Design the housing for the second stage of a two-stage 40 mm fan. Take z from the joint with the first stage's frame, positive downstream; angles run anticlockwise from the right, seen from the outlet.

It is 40 mm square and 26 long, with four 3.5 mm holes on a 32 mm square at the outlet. At the joint, 3.1 mm pins on the same square clamp 4 mm of each frame; they are 12.6 long and go in from this side. The other frame brings a tapered dowel, 3 mm and 1.4 long, at radius 7.5 and 180°, and has a 3.04 mm hole for ours at 60°.

The motor's bearing tube is 7 mm in diameter and ends at z 5. The impeller is 36.7 across its tips, with a 22 mm hub starting at z 4, and turns anticlockwise at 12,200 rpm. Air arrives swirling clockwise, about 30° off the axis. Four 0.9 mm leads leave at 240°, then run back under the first stage. Up to 60 °C, V-0, 100,000 a year.

The hub must hold a fast motor steady while hot, so the frame is moulded in 30% glass-filled PBT, V-0. The hub floor is 2.8 mm thick round a seat 7.06 mm in bore, in which the bearing tube is bonded without force.

Two vanes carry the hub at 0° and 120°. They lean 30° with the swirl, so the air meets them edge on, and thin from 2.4 to 1.8 mm. A straight strut at 240° is grooved 2 mm deep for the leads. The flanges are notched where the leads turn back, and a small gusset closes that way toward the outlet.

The bore widens from 37.3 to 37.9 mm as draft, which leaves 0.36 to 0.54 mm at the blade tips. Between the flanges the corners are cut back to a tube. This leaves 17.5 mm of length to bring in the pins.

A dowel at 60° and a hole at 180° centre the two frames.

CAD program (FreeCAD, mm):

```python
"""Outlet frame."""

import math
import FreeCAD as App
import Part
from FreeCAD import Vector

FAN, FAN_CORNER, HOLE_PITCH, FAN_HOLE = 40, 3.8, 32, 3.5
OUTLET_L = 26
END_FLANGE, MID_FLANGE, TUBE_D, PIN_HOLE = 4.5, 4, 42, 3.2
BORE_MID = 37.3
BORE_END = 37.9
HUB_D, HUB_FLOOR, STRUT_H, VANE_W, VANE_ANGLE = 22, 2.8, 3.2, (2.4, 1.8), 30  # hub and vanes are stiff enough to keep the motors' critical speed above full speed
LEAD_ANGLE = 240
GROOVE = 2
GROOVE_START, GROOVE_L, LEAD_WINDOW_L = 6, 16, 3.4  # at its start they pass through the hub's floor
NOTCH_X = -14.9  # the leads' way through the flanges
DOWEL_R, DOWEL_D, DOWEL_H, DOWEL_ANGLE, DOWEL_HOLE_ANGLE = 7.5, 3, 1.4, 60, 180  # a tapered dowel on each hub centres the other frame
SEAT_D = 7
SEAT_H = 5
BOND = 0.06
HUB_WALL = 1.4
ARROW_L, ARROW_OFF, ARROW_DEEP, ARROW_Z = 4.6, 6.7, 0.25, (16.2, 11.6)  # the arrows for the air and for the turn


def polygon_face(points):
    return Part.Face(Part.makePolygon([*points, points[0]]))


def about_z(part, angle):
    return part.rotated(Vector(0, 0, 0), Vector(0, 0, 1), angle)


def arrow(z, turn):
    """An arrow round its middle, turned from the tangent and cut into the tube."""
    half = [(-ARROW_L / 2, 0.45), (0.2, 0.45), (0.2, 1.2)]
    outline = [*half, (ARROW_L / 2, 0), *[(x, -y) for x, y in half[::-1]]]
    return about_z(
        polygon_face([Vector(0, x, y) for x, y in outline])
        .extrude(Vector(TUBE_D / 2, 0, 0))
        .rotated(Vector(0, 0, 0), Vector(1, 0, 0), turn)
        .translated(Vector(0, -ARROW_OFF, z)),
        225,
    ).cut(Part.makeCylinder(TUBE_D / 2 - ARROW_DEEP, OUTLET_L))


def notch(z, height):
    return polygon_face([
        Vector(NOTCH_X, -FAN / 2, z),
        Vector(NOTCH_X + 4, 4 - FAN / 2, z),
        Vector(-5, -FAN / 2, z),
    ]).extrude(Vector(0, 0, height))


def lead_bar(start, length, width, height):
    """A tapered bar along the leads' way."""
    inset = height * math.tan(math.radians(2))
    bar = Part.makeWedge(
        start, 0, -width / 2, -width / 2 + inset, start + inset,
        start + length, height, width / 2, width / 2 - inset, start + length - inset,
    )
    return about_z(bar.rotated(Vector(0, 0, 0), Vector(1, 0, 0), 90), LEAD_ANGLE)


# The outside of the frame. The face where the two frames meet lies on z = 0.
frame = Part.makeBox(FAN, FAN, OUTLET_L, Vector(-FAN / 2, -FAN / 2, 0))
upright = [e for e in frame.Edges if abs(e.Vertexes[0].Z - e.Vertexes[1].Z) > 1]
frame = frame.makeFillet(FAN_CORNER, upright)

# waist between the flanges
waist = polygon_face([
    Vector(TUBE_D / 2, 0, MID_FLANGE + 0.03),
    Vector(30, 0, MID_FLANGE - 0.13),
    Vector(30, 0, OUTLET_L - END_FLANGE + 0.13),
    Vector(TUBE_D / 2, 0, OUTLET_L - END_FLANGE - 0.03),
]).revolve(Vector(0, 0, 0), Vector(0, 0, 1), 360)
tube = Part.makeCylinder(TUBE_D / 2, OUTLET_L)
frame = frame.cut(waist).cut(notch(0, OUTLET_L).cut(tube)).removeSplitter()
frame = frame.fuse(notch(MID_FLANGE + 1.5, 1.2))  # a gusset shuts the notch toward the outlet
for z, turn in zip(ARROW_Z, (90, 0)):
    frame = frame.cut(arrow(z, turn))

frame = frame.cut(Part.makeCone(BORE_MID / 2, BORE_END / 2, OUTLET_L))

# a straight strut for the leads and two vanes carry the hub
frame = frame.fuse(lead_bar(14.5 - 9.4 / 2, 9.4, GROOVE + 2.2, STRUT_H))

# The vanes lean with the swirl of the first stage.
lean = STRUT_H * math.tan(math.radians(VANE_ANGLE))
vane_x = HUB_D / 2 - 1
vane = polygon_face([
    Vector(vane_x, -VANE_W[0] / 2, 0),
    Vector(vane_x, VANE_W[0] / 2, 0),
    Vector(vane_x, VANE_W[1] / 2 - lean, STRUT_H),
    Vector(vane_x, -VANE_W[1] / 2 - lean, STRUT_H),
]).extrude(Vector((BORE_END - HUB_D) / 2 + 1, 0, 0))
for turn in (120, 240):
    frame = frame.fuse(about_z(vane, LEAD_ANGLE + turn))

# hub with its recess and the seat
draft = math.tan(math.radians(2))
recess_r, recess_h = HUB_D / 2 - HUB_WALL, STRUT_H - HUB_FLOOR
hub = Part.makeCone(HUB_D / 2, HUB_D / 2 - STRUT_H * draft, STRUT_H)
frame = (
    frame.fuse(about_z(hub, LEAD_ANGLE))  # the seam of the hub's side lies inside the straight strut
    .cut(Part.makeCone(recess_r - recess_h * draft, recess_r, recess_h, Vector(0, 0, HUB_FLOOR)))
    .fuse(Part.makeCone(SEAT_D / 2 + 1.7, SEAT_D / 2 + 1.5, SEAT_H))
    .cut(Part.makeCylinder((SEAT_D + BOND) / 2, SEAT_H))
)

# lead groove
for length, deep in ((GROOVE_L, GROOVE), (LEAD_WINDOW_L, HUB_FLOOR)):
    frame = frame.cut(lead_bar(GROOVE_START, length, GROOVE + 0.1, deep))

# dowel and the hole for the other frame's dowel
dowel_hole = Part.makeCylinder(DOWEL_D / 2 + 0.02, HUB_FLOOR, Vector(DOWEL_R, 0, 0))
dowel = Part.makeCone(DOWEL_D / 2 - 0.2, DOWEL_D / 2, DOWEL_H, Vector(DOWEL_R, 0, -DOWEL_H))
frame = frame.cut(about_z(dowel_hole, DOWEL_HOLE_ANGLE)).fuse(about_z(dowel, DOWEL_ANGLE))

# pin holes in the middle flange, tapered screw holes in the end flange
pin_hole = Part.makeCylinder(PIN_HOLE / 2, MID_FLANGE + 0.1)
fan_hole = Part.makeCone(
    PIN_HOLE / 2, FAN_HOLE / 2, END_FLANGE + 0.1, Vector(0, 0, OUTLET_L - END_FLANGE - 0.1)
)
for x in (-HOLE_PITCH / 2, HOLE_PITCH / 2):
    for y in (-HOLE_PITCH / 2, HOLE_PITCH / 2):
        for hole in (pin_hole, fan_hole):
            frame = frame.cut(hole.translated(Vector(x, y, 0)))

result = frame.removeSplitter()
Part.show(result)
```
